In an RF matching box, a stepper motor turns a variable capacitor through a floating disc, and a potentiometer reads the position. Design the piece on the motor's shaft that drives both disc and potentiometer. Distances run along the shaft from the motor's mounting face.

- **Shaft:** 5 mm, earthed, with a flat 0.5 mm deep from 9 mm to its end at 24 mm.
- **Disc:** PTFE, 44 mm across, near face at 24.75 mm. Its slot is 8 mm wide and 3 mm deep, and must slide to take up 1 mm of shaft offset.
- **Potentiometer wheel:** 42 teeth, module 1, 20°, from 8.5 to 13.5 mm, on an axis 35 mm away. Its 26 mm hub runs on to 22.5 mm.
- **Motor screws:** heads end at 4.4 mm.

Torque is 0.2 N·m at 120 rpm, or 0.41 N·m stalled against the capacitor's stop. Beyond the disc, metal carries up to 5 kV peak, so keep earthed metal well back from the disc's rim. We need 600 a year.

This piece must insulate as well as drive. PEEK does both, and holds a screw thread where PTFE would creep. It is turned from bar, then the tongue is milled and the teeth hobbed.

- **Pinion:** 35 mm centres and a 42-tooth wheel leave 28 teeth. At 6 mm wide, they overlap the wheel by 0.5 mm each side. Being one with the hub, they can't slip and falsify the reading. The 25 mm hub lies below the 25.5 mm root circle, so the hob runs out freely.
- **Tongue:** 7.9 mm wide and 3 mm high, it slides in the slot with 0.1 mm of play. The hub stops 0.25 mm short of the disc. At 0.41 N·m the pressure peaks near 410/(2/3 × 2.75 × 11.9²) = 1.6 MPa.
- **Fixing:** a radial M4 hole takes an 8 mm set screw onto the flat. The screw sits 2.5 mm below the surface, leaving 15.5 mm of surface to the disc's rim. A metal hub would leave 9.5 mm.

CAD program (FreeCAD, mm):

```python
"""Coupling. The motor's half, which carries the sensor's pinion.

z = 0 is the pinion's end face, 8 mm from the motor's mounting face; z points toward the disc.
"""

import math
import FreeCAD as App
import Part
from FreeCAD import Vector

MOTOR_SHAFT = 5
MODULE = 1
PINION_TEETH = 28
BACKLASH = 0.15
COUPLING_D = 25
COUPLING_L = 16.5
PINION_W = 6
SET_SCREWS_AT = (11, 7)
TONGUE_W = 7.9
TONGUE_H = 3
X = Vector(1, 0, 0)
Z = Vector(0, 0, 1)


def gear(teeth):
    """An involute spur gear at 20 degrees, with a tooth on +x."""
    pitch_r = MODULE * teeth / 2
    base, root, tip = pitch_r * math.cos(math.radians(20)), pitch_r - 1.25 * MODULE, pitch_r + MODULE
    involute = lambda r: math.tan(math.acos(min(base / r, 1))) - math.acos(min(base / r, 1))
    half = lambda r: (math.pi * MODULE / 2 - BACKLASH) / (2 * pitch_r) + involute(pitch_r) - involute(r)
    flank = [Vector(r * math.cos(half(r)), r * math.sin(half(r)), 0) for r in (max(base, root), pitch_r, tip)]
    other = [Vector(p.x, -p.y, 0) for p in flank]

    # The tooth's sides run straight in from the flanks to the root circle
    foot = math.asin(flank[0].y / root)
    on_root = lambda angle: Vector(root * math.cos(angle), root * math.sin(angle), 0)
    step = 2 * math.pi / teeth
    tooth = [
        Part.LineSegment(on_root(-foot), other[0]).toShape(),
        Part.Arc(*other).toShape(),
        Part.LineSegment(other[2], flank[2]).toShape(),
        Part.Arc(flank[2], flank[1], flank[0]).toShape(),
        Part.LineSegment(flank[0], on_root(foot)).toShape(),
        Part.Arc(on_root(foot), on_root(step / 2), on_root(step - foot)).toShape(),
    ]
    edges = [e.rotated(Vector(0, 0, 0), Z, i * 360 / teeth) for i in range(teeth) for e in tooth]
    return Part.Face(Part.Wire(edges))


pinion = gear(PINION_TEETH).extrude(Z * PINION_W)

# A hub with a sunk set screw on +x, and a tongue along x across its end
hub_r = COUPLING_D / 2
hub = Part.makeCylinder(hub_r, COUPLING_L - PINION_W, Z * PINION_W)

y = TONGUE_W / 2
x = math.sqrt(hub_r**2 - y**2)
tongue = Part.Face(Part.Wire([
    Part.LineSegment(Vector(-x, -y, COUPLING_L), Vector(x, -y, COUPLING_L)).toShape(),
    Part.Arc(Vector(x, -y, COUPLING_L), Vector(hub_r, 0, COUPLING_L), Vector(x, y, COUPLING_L)).toShape(),
    Part.LineSegment(Vector(x, y, COUPLING_L), Vector(-x, y, COUPLING_L)).toShape(),
    Part.Arc(Vector(-x, y, COUPLING_L), Vector(-hub_r, 0, COUPLING_L), Vector(-x, -y, COUPLING_L)).toShape(),
])).extrude(Z * TONGUE_H)

bore = Part.makeCylinder(MOTOR_SHAFT / 2, COUPLING_L + TONGUE_H + 2, Vector(0, 0, -1))
set_screw = Part.makeCylinder(2, COUPLING_D, Z * SET_SCREWS_AT[0], X)

result = pinion.fuse(hub).fuse(tongue).cut(bore).cut(set_screw)
Part.show(result)
```
